Needed: the lid over the gears of a small steering servo, 300,000 a year. Datum: underside of the servo (z), lead end (y), middle plane (x); mm.
- Sits on a case 27.9 × 12.8 at z 18.4, which has a locating lip 0.7 high, 0.5 in from the outside.
- Output gear at y 7.0: wheel 10.4 across, top z 26.8; journal 5.9 up to z 29.0, side load 37 N. Its tab, 2.0 wide, reaches 5.1 out and up to z 27.7. Centred, the tab points to the lead end; it must stop at ±90° under 0.163 N m.
- Steel pin 1.2 at y 14.2, top z 28.6; its gear, 5.5 across there, ends at z 26.8. Lower down, the gear's wheel is 9.6 across, up to z 23.75.
- Steel pin 1.0 at y 20.2, top z 25.15; its gear ends at z 23.95. Lower down, the gear's wheel is 9.7 across, up to z 21.05.
- Four 1.4 thread-forming screws from below, tips at z 23.0, x ±4.7, y 1.8 and 26.3.
- A flat for a 9 × 4 sticker.

The lid is a bearing, a stop and a pin holder at once, so I mould it in PP-GF30, which keeps its size in damp air. It parts at the rim and everything inside pulls straight down.

The roof follows the gears: 28.7 mm high over the output, 25.9 mm over the second pin, with a round boss over the first. The low deck has a 0.35 mm deep recess for the sticker.

The journal runs in a 5.98 mm bore, 1.1 mm long above the tab's sweep and 2.0 mm on the other side; a raised ring outside gives it 0.3 mm of that length. Blind seats grip the pins by 0.01 mm, and small pips close them where the roof would be too thin. A new mould does not hit so fine a grip: the core pins of the seats are corrected after the first shots.

The ceiling is at z 27.9 over the tab's sweep and steps down to 27.0 beyond it. The step's two faces stop the tab at ±90° over a height of 0.7 mm, with no added part. The screws form their threads in 1.2 mm pilots in the corners.

CAD program (CadQuery, mm):

```python
"""Top cover."""

from math import radians, tan

import cadquery as cq

LENGTH, WIDTH, CORNER_R = 28.1, 13.0, 0.4  # at the lower seam, where the case is widest
DRAFT = 0.5
LOWER_SEAM = 6.2
UPPER_SEAM = 18.4
LOW_DECK, HIGH_DECK, STEP_Y, DECK_CHAMFER = 25.9, 28.7, 14.0, 0.7
LEDGE_START_Y, LEDGE_END_Z = 18.4, 23.9  # the ledges beside the low deck fall away from the lead end
PLINTH_W, PLINTH_FOOT_Y, PLINTH_TOP_Y = 11.4, 27.1, 26.1
LABEL_W, LABEL_FROM_Y, LABEL_TO_Y, LABEL_DEPTH = 10.6, 18.7, 25.5, 0.35
BOSS_D, BOSS_TOP, BOSS_CHAMFER = 8.0, 28.8, 0.8
RING_D, RING_H, PAD_ROUND = 8.7, 0.3, 0.25
PIP_B_D, PIP_C_D, PIP_H = 2.1, 1.4, 0.3  # the pips close the seats of the gear pins
RELIEF_H = 1.0
A_Y, B_Y, C_Y = 7.0, 14.2, 20.2  # output; first and third gear; second gear
WALL = 1.0
COVER_WALL = 0.9
LIP_H = 0.7
LIP_INSET = 0.5
LIP_PLAY = 0.05
LIP_LEAD = 0.2
LOW_CEILING, STOP_CEILING, TAB_CEILING, PLINTH_ROOM_L = 24.7, 27.0, 27.9, 9.0
SCREW_X, SCREW_INSET, PILOT_COLUMN_R = 4.7, 1.8, 1.5
SCREW_CLEAR_D, SCREW_PILOT_D, SCREW_ROOM = 1.7, 1.2, 0.6
ROOM_CORNER_R = 0.5
INNER_R = 0.3
SMALL_LEAD = 0.1
UPPER_SEAT_D = 2.6
UPPER_SEAT_Z = 24.15
JOURNAL_PLAY = 0.08  # on the diameter: the cover only backs the output against side loads, and has room for the nylon to swell
PIN_PRESS = 0.01  # on the diameter: the pins in their seats; more would crack the filled plastic
UNIT_PLAY = 0.05
PIN_B_D, PIN_B_L, PIN_B_Z = 1.2, 11.2, 17.4
PIN_C_D, PIN_C_L, PIN_C_Z = 1.0, 5.8, 19.35
SPLINE_D = 5.9
SPLINE_TOP = 33.5
TAB_W = 2.0
SCREW_PITCH = 0.45
CASE_SCREW_L = 22
SCREW_PLACES = [(x, y) for y in (SCREW_INSET, LENGTH - SCREW_INSET) for x in (-SCREW_X, SCREW_X)]


def lean(height):
    """How far a drafted wall moves in over that height."""
    return abs(height) * tan(radians(DRAFT))


def case_outline(z, inset=0.0):
    """The case's outline at height z, or a line that far inside it."""
    inset += lean(z - LOWER_SEAM)
    outline = cq.Sketch().rect(WIDTH - 2 * inset, LENGTH - 2 * inset).vertices().fillet(CORNER_R)
    return cq.Workplane("XY", origin=(0, LENGTH / 2, z)).placeSketch(outline)


def room_outline(z, wall, column_r):
    """The room inside the walls at height z, between the four screw columns."""
    inset = wall + lean(z - LOWER_SEAM)
    wall_x, wall_y = WIDTH / 2 - inset, LENGTH / 2 - inset
    screw_x, screw_y = SCREW_X, LENGTH / 2 - SCREW_INSET
    side_x, side_y = screw_x - column_r, screw_y - column_r
    return (
        cq.Workplane("XY", origin=(0, LENGTH / 2, z))
        .moveTo(-side_x, -wall_y)
        .lineTo(side_x, -wall_y)
        .lineTo(side_x, -screw_y)
        .tangentArcPoint((screw_x, -side_y), relative=False)
        .lineTo(wall_x, -side_y)
        .lineTo(wall_x, side_y)
        .lineTo(screw_x, side_y)
        .tangentArcPoint((side_x, screw_y), relative=False)
        .lineTo(side_x, wall_y)
        .lineTo(-side_x, wall_y)
        .lineTo(-side_x, screw_y)
        .tangentArcPoint((-screw_x, side_y), relative=False)
        .lineTo(-wall_x, side_y)
        .lineTo(-wall_x, -side_y)
        .lineTo(-screw_x, -side_y)
        .tangentArcPoint((-side_x, -screw_y), relative=False)
        .close()
    )


def drafted_room(mouth, end, wall, column_r):
    """The room from its mouth to its closed end, with draft and rounded inside corners."""

    def upright_at_wall(edge):
        c = edge.Center()
        return abs(c.z - (mouth + end) / 2) < INNER_R and (
            abs(c.x) > SCREW_X + INNER_R or abs(c.y - LENGTH / 2) > LENGTH / 2 - SCREW_INSET + INNER_R
        )

    return (
        room_outline(mouth, wall, column_r)
        .extrude(end - mouth, taper=DRAFT)
        .edges()
        .filter(upright_at_wall)
        .fillet(ROOM_CORNER_R)
        .edges(">Z")
        .fillet(INNER_R)
    )


def rebate(z):
    """The step in a rim that takes the lip of the piece below."""
    return case_outline(z, LIP_INSET - LIP_PLAY).extrude(LIP_H)


def drafted_pin(d, height):
    """A round post or hole of diameter d at its foot that narrows as it rises."""
    return cq.Workplane(obj=cq.Solid.makeCone(d / 2, d / 2 - lean(height), height))


def pin_hole(d, depth, lead=LIP_LEAD):
    """A hole with a lead-in at its mouth, which lies at the origin; it runs up."""
    return (
        cq.Workplane("XZ")
        .polyline([(0, 0), (d / 2 + lead, 0), (d / 2, lead), (d / 2, depth), (0, depth)])
        .close()
        .revolve(360, (0, 0), (0, 1))
    )


def top_cover_skin():
    """The top cover as one solid body."""
    # High deck, chamfered all round
    above_low_deck = (
        cq.Workplane("YZ")
        .polyline([(STEP_Y, LOW_DECK), (LEDGE_START_Y, LOW_DECK), (LENGTH, LEDGE_END_Z), (LENGTH, SPLINE_TOP),
                   (STEP_Y - lean(SPLINE_TOP - LOW_DECK), SPLINE_TOP)])
        .close()
        .extrude(WIDTH, both=True)
    )
    skin = (
        case_outline(UPPER_SEAM)
        .extrude(HIGH_DECK - DECK_CHAMFER - UPPER_SEAM, taper=DRAFT)
        .cut(above_low_deck)
        .faces(">Z")
        .extrude(DECK_CHAMFER, taper=45)
    )
    # Low deck: a plinth with a bevelled end and the label recess
    plinth = (
        cq.Workplane("YZ")
        .polyline([(LEDGE_START_Y, LEDGE_END_Z), (PLINTH_FOOT_Y, LEDGE_END_Z), (PLINTH_TOP_Y, LOW_DECK), (LEDGE_START_Y, LOW_DECK)])
        .close()
        .extrude(PLINTH_W / 2, both=True)
    )
    label = (
        cq.Workplane("XY", origin=(0, (LABEL_FROM_Y + LABEL_TO_Y) / 2, LOW_DECK - LABEL_DEPTH))
        .box(LABEL_W, LABEL_TO_Y - LABEL_FROM_Y, LABEL_DEPTH, centered=(True, True, False))
    )
    skin = skin.union(plinth).cut(label)
    # Boss over the last pinion, ring round the shaft, and the pips over the pins
    boss = drafted_pin(BOSS_D, BOSS_TOP - LOW_DECK).edges(">Z").chamfer(BOSS_CHAMFER)
    skin = skin.union(boss.translate((0, B_Y, LOW_DECK)))
    for y, d, foot, height in ((A_Y, RING_D, HIGH_DECK, RING_H), (B_Y, PIP_B_D, BOSS_TOP, PIP_H), (C_Y, PIP_C_D, LOW_DECK - LABEL_DEPTH, PIP_H)):
        pad = cq.Workplane("XY", origin=(0, y, foot)).circle(d / 2).extrude(height).edges(">Z").fillet(PAD_ROUND)
        skin = skin.union(pad)
    return skin


mouth = UPPER_SEAM + LIP_H

# The gear room. The step in its ceiling beside the shaft is the stop for the output gear's tab
stop_y, step_y = A_Y + TAB_W / 2, STEP_Y - COVER_WALL
below_ceiling = (
    cq.Workplane("YZ")
    .polyline([(0, mouth), (LENGTH, mouth), (LENGTH, LEDGE_END_Z - WALL), (LABEL_FROM_Y + WALL, LOW_CEILING), (step_y, LOW_CEILING),
               (step_y, STOP_CEILING), (stop_y, STOP_CEILING), (stop_y, TAB_CEILING), (0, TAB_CEILING)])
    .close()
    .extrude(WIDTH, both=True)
)
plinth_room = (
    cq.Workplane("XY", origin=(0, C_Y, mouth))
    .placeSketch(cq.Sketch().rect(PLINTH_W - 2 * COVER_WALL, PLINTH_ROOM_L).vertices().fillet(ROOM_CORNER_R))
    .extrude(LOW_CEILING - mouth, taper=DRAFT)
)
boss_room = drafted_pin(BOSS_D - 2 * COVER_WALL, STOP_CEILING - LOW_CEILING).translate((0, B_Y, LOW_CEILING))
gear_room = (
    drafted_room(mouth, TAB_CEILING, COVER_WALL, PILOT_COLUMN_R)
    .intersect(below_ceiling)
    .union(plinth_room)
    .union(boss_room)
)

upper_seat = cq.Workplane("XY", origin=(0, C_Y, UPPER_SEAT_Z)).circle(UPPER_SEAT_D / 2).extrude(LOW_CEILING - UPPER_SEAT_Z)
cover = top_cover_skin().cut(rebate(UPPER_SEAM)).cut(gear_room).union(upper_seat)

# Plain bearing of the output, seats that grip the gear pins, pilots of the case screws
bearing = pin_hole(SPLINE_D + JOURNAL_PLAY, HIGH_DECK + RING_H - STOP_CEILING, LIP_LEAD)
cover = cover.cut(bearing.translate((0, A_Y, STOP_CEILING)))
for y, d, foot, top in ((B_Y, PIN_B_D, STOP_CEILING, PIN_B_Z + PIN_B_L), (C_Y, PIN_C_D, UPPER_SEAT_Z, PIN_C_Z + PIN_C_L)):
    cover = cover.cut(pin_hole(d - PIN_PRESS, top + UNIT_PLAY - foot, SMALL_LEAD).translate((0, y, foot)))
for x, y in SCREW_PLACES:
    cored_to = (TAB_CEILING if y < A_Y else RELIEF_H + CASE_SCREW_L + SCREW_ROOM) - mouth
    lead_in = cq.Solid.makeCone(SCREW_CLEAR_D / 2, SCREW_PILOT_D / 2 - SMALL_LEAD, SCREW_PITCH, pnt=cq.Vector(x, y, mouth))
    cover = cover.cut(drafted_pin(SCREW_PILOT_D, cored_to).translate((x, y, mouth))).cut(cq.Workplane(obj=lead_in))

result = cover
```
